Tools on this robot bolt to a flange to ISO 9409-1-40-4-M6: 50 mm outer pilot, four M6 threads on a 40 mm circle at 45° and a 6 mm pin hole on the same circle at 180°. Design that flange.

It sits on a steel hub of 14.04 mm diameter, which is keyed to the tool motor's 6 mm shaft and will be cut to your part's length. The tool's seat is 16 mm in front of the hand's plate, level with the shaft's end. Screw heads on that plate stand 1.7 mm high, and the flange turns past them. An M4 set screw locks the hub to the shaft, 12 mm in front of the plate at 0°, and must be reached from the side.

The tools are held by plastic M6 screws. Torque peaks at 6 N m. Five a year.

The standard fixes the front. What is left is how long the ring is, how it grips the hub and how the set screw is reached.

It is 12 mm long, which gives the plastic screws threads of twice their diameter and still leaves 2.3 mm over the plate's screw heads. I turn it from 6061 bar and drill it on the mill. The outside is 49.98 mm, so that tools slide on.

The bore is 14 mm, so the steel hub is pressed in with 0.04 mm of interference. That gives about 105 MPa over 528 mm². At a friction of 0.1 and 7 mm radius it holds some 39 N m against the 6 N m asked, so no key is needed between ring and hub.

A 5.2 mm hole at 0° lets the set screw and its key through. It runs midway between two of the M6 threads. The pin's hole is 6.03 mm, slightly wider than the standard's H7, which ends at 6.012 mm. That misses the standard: PIN_PLAY must go to 0 and the hole be reamed 6 H7.

The part in build123d (millimetres):

```python
"""Adapter ring."""

import math
from functools import cache
from build123d import *

LEAD_IN = 0.5
SLIP = 0.01  # taken off each side of the outer pilot, so that tools slide on
PIN_PLAY = 0.03
TOOL_D = 58
ADAPTER_Z = 4
SKIRT_L = 16
ADAPTER_D, ADAPTER_L, TOOL_PCD, TOOL_PIN = 50, 12, 40, 6  # the adapter ring has the outer pilot, threads and pin hole of ISO 9409-1-40-4-M6
TOOL_HUB_D = 14
GRUB_WAY = 5.2
FLANGE_Z = ADAPTER_Z + ADAPTER_L


def polar(r, angle):
    return (r * math.cos(math.radians(angle)), r * math.sin(math.radians(angle)))


def circle_of(pcd, count, start=0):
    return [polar(pcd / 2, start + 360 * k / count) for k in range(count)]


def bevelled(corners):
    """A chain of turned corners (diameter, z, chamfer) as points (diameter, z)."""
    points = []
    for k, (d, z, *size) in enumerate(corners):
        for other in ((corners[k - 1], corners[(k + 1) % len(corners)]) if size else ()):
            run = math.hypot((other[0] - d) / 2, other[1] - z)
            points.append((d + (other[0] - d) * size[0] / run, z + (other[1] - z) * size[0] / run))
        if not size:
            points.append((d, z))
    return points


def half_section(corners):
    with BuildSketch(Plane.XZ) as section:
        with BuildLine():
            Polyline(*[(d / 2, z) for d, z in bevelled(corners)], close=True)
        make_face()
    return section.sketch


def radial(radius, angles, z):
    """Places for holes that go in toward the axis."""
    return [Rot(0, 0, angle) * Pos(radius, 0, z) * Rot(0, 90, 0) for angle in angles]


@cache
def bit(d, depth, sink=0):
    """A hole from z = 0 downward, with a countersink if it has one."""
    mouth = [(sink, 0), (d, (d - sink) / 2)] if sink else [(d, 0)]
    return Solid.revolve(Face(Wire.make_polygon([(w / 2, 0, z) for w, z in [(0, 0), *mouth, (d, -depth), (0, -depth)]])), 360, Axis.Z)


C = LEAD_IN
GRUB_Z = ADAPTER_Z + SKIRT_L / 2
TOOL_HOLES = circle_of(TOOL_PCD, 4, 45)
TOOL_DOWEL = (-TOOL_PCD / 2, 0)
ADAPTER_OUTSIDE = [(ADAPTER_D - 2 * SLIP, ADAPTER_Z, C), (ADAPTER_D - 2 * SLIP, FLANGE_Z, C)]
ADAPTER_INSIDE = [(TOOL_HUB_D, ADAPTER_Z, 0.3), (TOOL_HUB_D, FLANGE_Z)]

with BuildPart() as ring:
    revolve(half_section([*ADAPTER_OUTSIDE, *ADAPTER_INSIDE[::-1]]), Axis.Z)
    with Locations(*TOOL_HOLES):
        Hole(6 / 2)
    with Locations(TOOL_DOWEL):
        Hole((TOOL_PIN + PIN_PLAY) / 2)
    with Locations(*radial(TOOL_D / 2, [0], GRUB_Z)):
        add(bit(GRUB_WAY, TOOL_D / 2), mode=Mode.SUBTRACT)

result = ring.part
```
